- Covers a drone's autopilot board and clamps it onto the tray below.
- Datum: board centre, z = 0 on its top face.
- Tray rim: 82 x 50 mm, corner radius 6, wall 1.4, at z = -0.8. Its posts at (±33.5, ±18.5) have 1.8 mm pilot holes; the board has 2.4 mm holes there.
- Sockets on the board, as x (poles), at y = -17: -22 (6), -9.5 (2), 3 (6), 16.5 (3); at y = 17: -23 (4), -9.5 (6), 5.5 (6), 20.5 (6). Each plug needs 1.25 mm a pole plus 5 mm, by 6 mm.
- Status lamp at (-8, 0).
- USB plug at y = -25, x = 8: 11 mm wide, up to z = 1.5. The board's 17 mm wide card tongue passes the front wall.
- A deck lies at z = 17.8; cables need 12 mm below it.
- 2,000 a year, in strong sun.

Cables want 12 mm under the deck, so the lid must end below z = 5.8. Mine ends at 4.8, with a 1.4 mm roof. It is moulded in ASA for the sun, with 1.5° of draft.

Eight windows, each 1.25 mm a pole plus 5.4 by 6.4 mm, let the plugs of these eight sockets go in from above with the lid on. The bars between them are at least 1.8 mm wide, enough for the plastic to flow through. The lamp shows through a 5 mm hole.

At each corner a 6.8 mm boss reaches down from the roof to the board, so the screws clamp the board between boss and post and do not bend the roof. The screw heads sit in wells 4.6 mm across and 2 mm deep, with 2.8 mm of plastic under them. Notches for the USB plug, 2.6 mm high, and for the card tongue, 1.2 mm high, open at the rim, so the tool needs no slides.

CAD program (CadQuery, mm):

```python
"""Autopilot lid. Here z = 0 is the tray's underside, 11.2 mm below the board's top face."""

import math
import cadquery as cq

DRAFT = 1.5
CORNERS = {"front right": (1, -1), "front left": (1, 1), "rear left": (-1, 1), "rear right": (-1, -1)}
WALL = 1.4
PILOT_D, SHANK_HOLE, HEAD_WELL_D = 1.8, 2.4, 4.6  # for 2.2 tapping screws
WELL_BOSS_D = 6.8
ROOT_R = 0.5
BOARD_T = 1.6
CASE_L, CASE_W, CASE_H, CASE_R, CASE_SPLIT = 82, 50, 16, 6, 10.4
PILOT_BOARD_Z = 9.6
CASE_SCREW_PITCH = (67, 37)
CASE_WELL = 2
PORTS = {"power": (-22, -17, 6), "buzzer": (-9.5, -17, 2), "serial": (3, -17, 6), "button": (16.5, -17, 3),
         "compass": (-23, 17, 4), "gps": (-9.5, 17, 6), "radio": (5.5, 17, 6), "payload": (20.5, 17, 6)}  # Hirose DF13
USB_NOTCH, CARD_NOTCH = (12, 6.6, 2.6), (19.5, 6.6, 1.2)  # width, depth in the tray and in the lid
USB_X = 8
LAMP_X, LAMP_D = -8, 5


def grid(pitch):
    return [(sx * pitch[0] / 2, sy * pitch[1] / 2) for sx, sy in CORNERS.values()]


def discs(spots, d, z):
    return cq.Workplane("XY", origin=(0, 0, z)).pushPoints(spots).circle(d / 2)


def boss_roots(edges, spots, z):
    """The edges at which bosses on these spots meet a floor or roof at z."""
    return [edge for edge in edges for spot in spots
            if all(abs(p.z - z) < 0.1 and PILOT_D < math.dist((p.x, p.y), spot) < WELL_BOSS_D / 2 + 0.1
                   for p in (edge.positionAt(0), edge.positionAt(0.5), edge.positionAt(1)))]


CASE_SCREWS = grid(CASE_SCREW_PITCH)


def case_block(height, inset=0):
    """The case from its seam up by height, with draft and a round edge."""
    outline = (
        cq.Sketch()
        .rect(CASE_L - 2 * inset, CASE_W - 2 * inset)
        .vertices()
        .fillet(CASE_R - inset)
        .reset()
    )
    return (
        cq.Workplane("XY", origin=(0, 0, CASE_SPLIT))
        .placeSketch(outline)
        .extrude(height - inset, taper=DRAFT)
        .faces(">Z")
        .edges()
        .fillet(1.5 * WALL - inset)
    )


def case_notch(wall, at, notch):
    """What the card or a Micro-B plug's grip needs of the lid."""
    width, _, depth = notch
    slope = depth * math.tan(math.radians(2 * DRAFT))
    return (
        wall.polyline([
            (at - width / 2, CASE_SPLIT),
            (at + width / 2, CASE_SPLIT),
            (at + width / 2 - slope, CASE_SPLIT + depth),
            (at - width / 2 + slope, CASE_SPLIT + depth),
        ])
        .close()
        .extrude(2 * WALL, both=True)
    )


def autopilot_lid_skin():
    wells = discs(CASE_SCREWS, HEAD_WELL_D, CASE_H).extrude(-CASE_WELL, taper=DRAFT)
    return case_block(CASE_H - CASE_SPLIT).cut(wells)


roof = CASE_H - WALL
bosses = discs(CASE_SCREWS, WELL_BOSS_D, roof).extrude(PILOT_BOARD_Z + BOARD_T - roof, taper=DRAFT)
hollow = case_block(CASE_H - CASE_SPLIT, WALL).cut(bosses)
hollow = hollow.newObject(boss_roots(hollow.edges().vals(), CASE_SCREWS, roof)).fillet(ROOT_R)

lid = (
    autopilot_lid_skin()
    .cut(hollow)
    .cut(discs(CASE_SCREWS, SHANK_HOLE, 0).extrude(CASE_H))
    .cut(discs([(LAMP_X, 0)], LAMP_D, 0).extrude(CASE_H))
)
for x, y, poles in PORTS.values():
    window = (
        cq.Workplane("XY", origin=(x, y, roof))
        .rect(1.25 * poles + 5.4, 6.4)
        .extrude(WALL)
        .edges("|Z")
        .fillet(0.5)
    )
    lid = lid.cut(window)
lid = lid.cut(case_notch(cq.Workplane("YZ", origin=(CASE_L / 2, 0, 0)), 0, CARD_NOTCH))
lid = lid.cut(case_notch(cq.Workplane("XZ", origin=(0, -CASE_W / 2, 0)), USB_X, USB_NOTCH))

result = lid
```
